Four of these hold the legs of a 15.7 kg drone to its frame, 400 a year in all. The leg is a 16 mm laminate tube with a 3.2 mm cross hole for an M3 bolt, 23 mm from its end; it leans 20° outward and must come out for replacement. Take as datum the point where its axis meets the level mounting face: four M3 screws come down through that face on a 16 x 24 mm pattern (16 outward), centred 0.5 mm outward of the datum, and reach 5.5 mm below it. The socket sits in a bent channel with side walls 36 mm apart and an end wall 15.5 mm outward, which has a window 24 mm wide from 10 to 73 mm down. Each side wall has a 7 mm hole, 10.3 mm outward and 28.2 mm down, through which the leg's bolt and its nut pass. A hard landing puts about 9 N m on the mounting face and 160 N along the leg, outdoors.

The leg has to be gripped without play and still come out, so the socket is a split clamp. It is milled from 6061-T6 and anodised: boss and bore along the leg's axis, then the flange on an angle plate, which gives the 20° lean.

The flange is 25 x 32 mm and fits between the channel's walls. Its four M3 threads are 6.5 mm deep. At the inner two the tap drill goes 7.5 mm deep. At the outer two that would just break out of the flange's sloping underside, which is only 7.1 mm down there, so these two are drilled right through, which leaves their threads whole. A landing's 9 N m over the 16 mm between screw rows pulls two screws with 9 / 0.016 / 2 = 280 N each, which M3 carries easily.

The boss is 21 mm across, but at most 19.2 mm, over its flats, where it passes the 24 mm window, with 2.4 mm on each side. Its 16.05 mm bore takes the tube 35 mm deep, two diameters, with a small lead-in. A slit 1.5 mm wide and 20 mm long lets one M3 bolt close it. The bolt also runs through the leg, so the leg can't slide out if the grip slackens. Flats 19.2 mm apart seat its head and nut.

The model, in build123d:

```python
"""Leg socket. The origin is the datum, and Z runs up the leg's axis, so the mounting face is tilted by 20° here."""

from math import radians, tan
from build123d import *

PITCH = {2: 0.4, 2.5: 0.45, 3: 0.5, 4: 0.7, 5: 0.8}
SNUG = 3.2
BOTTOM_Z = 567
TRACK = 544
SPLAY = 20
LEG_D = 16
SLEEVE_D = 34
SKID_Z = SLEEVE_D / 2
HANGER_T = 2
HANGER_TOP_X = 61
LEG_TOP_Z = BOTTOM_Z - HANGER_T
LEG_TOP_X = TRACK / 2 - (LEG_TOP_Z - SKID_Z) * tan(radians(SPLAY))
LEG_SCREWS, LEG_TAP = [(x, y) for x in (65, 81) for y in (12, -12)], 6.5
LEG_FLANGE = (HANGER_TOP_X, 86, 32)  # from x, to x, width
LEG_BOSS_D, LEG_SHOULDER, LEG_BOSS_END, LEG_SEAT, LEG_BOLT, LEG_SLIT_L, LEG_SLIT_W = 21, 10, 42, 7, 30, 20, 1.5  # down the leg
LEG_FLAT, LEG_PLAY, LEG_LEAD = 9.6, 0.05, 0.5  # seats for the bolt's head and nut; the bore's play and lead-in


def outline(points, plane=Plane.XY, corner=0):
    with BuildSketch(plane) as sketch:
        Polygon(*points, align=None)
        if corner:
            fillet(sketch.vertices(), corner)
    return sketch.sketch


def level(z):
    return Plane.XY.offset(z)


def rounds(plane, points, d, length, mode=Mode.SUBTRACT):
    """Holes, or with Mode.ADD bosses, from a plane along its normal."""
    with BuildSketch(plane) as sketch:
        with Locations(*points):
            Circle(d / 2)
    extrude(sketch.sketch, length, mode=mode)


def tapped(plane, points, size, depth):
    """Blind tapped holes into a face: the thread, and the tap drill two pitches further."""
    rounds(plane, points, size, -depth)
    rounds(plane, points, size - PITCH[size], -depth - 2 * PITCH[size])


def block(x, y, z, corner=0, mode=Mode.ADD):
    """A box between two values on each axis, its upright edges rounded."""
    extrude(outline([(x[0], y[0]), (x[1], y[0]), (x[1], y[1]), (x[0], y[1])], level(z[0]), corner), z[1] - z[0], mode=mode)


def both(half):
    return (-half, half)


ORIGIN = [(0, 0)]
LEG_FRAME = Pos(LEG_TOP_X, 0, LEG_TOP_Z) * Rot(0, -SPLAY, 0)


def leg_socket_top():
    """The mounting face, in the socket's own coordinates. Its x counts from the drone's middle, 72.5 mm inward of the datum."""
    return Plane(LEG_FRAME.inverse() * Pos(0, 0, LEG_TOP_Z))


x0, x1, width = LEG_FLANGE
with BuildPart() as socket:
    extrude(outline([(x0, -width / 2), (x1, -width / 2), (x1, width / 2), (x0, width / 2)], leg_socket_top(), 3), -20)
    split(bisect_by=level(-LEG_SHOULDER), keep=Keep.TOP)
    rounds(level(-LEG_SHOULDER), ORIGIN, LEG_BOSS_D, LEG_SHOULDER - LEG_BOSS_END, Mode.ADD)
    with Locations(level(-LEG_BOSS_END).reverse()):
        CounterSinkHole((LEG_D + LEG_PLAY) / 2, (LEG_D + LEG_PLAY) / 2 + LEG_LEAD, LEG_BOSS_END - LEG_SEAT, 90)
    block(both(LEG_BOSS_D), both(LEG_SLIT_W / 2), (-LEG_BOSS_END, LEG_SLIT_L - LEG_BOSS_END), mode=Mode.SUBTRACT)
    for y in ((LEG_FLAT, LEG_BOSS_D), (-LEG_BOSS_D, -LEG_FLAT)):
        block(both(LEG_BOSS_D), y, (-LEG_BOSS_END, LEG_SLIT_L - LEG_BOSS_END), mode=Mode.SUBTRACT)
    rounds(Plane.XZ.offset(-LEG_BOSS_D), [(0, -LEG_BOLT)], SNUG, 2 * LEG_BOSS_D)
    tapped(leg_socket_top(), LEG_SCREWS[:2], 3, LEG_TAP)
    rounds(leg_socket_top(), LEG_SCREWS[2:], 3, -LEG_TAP)
    rounds(leg_socket_top(), LEG_SCREWS[2:], 3 - PITCH[3], -LEG_SHOULDER)  # the outer two are drilled right through the sloping underside

result = socket.part
```
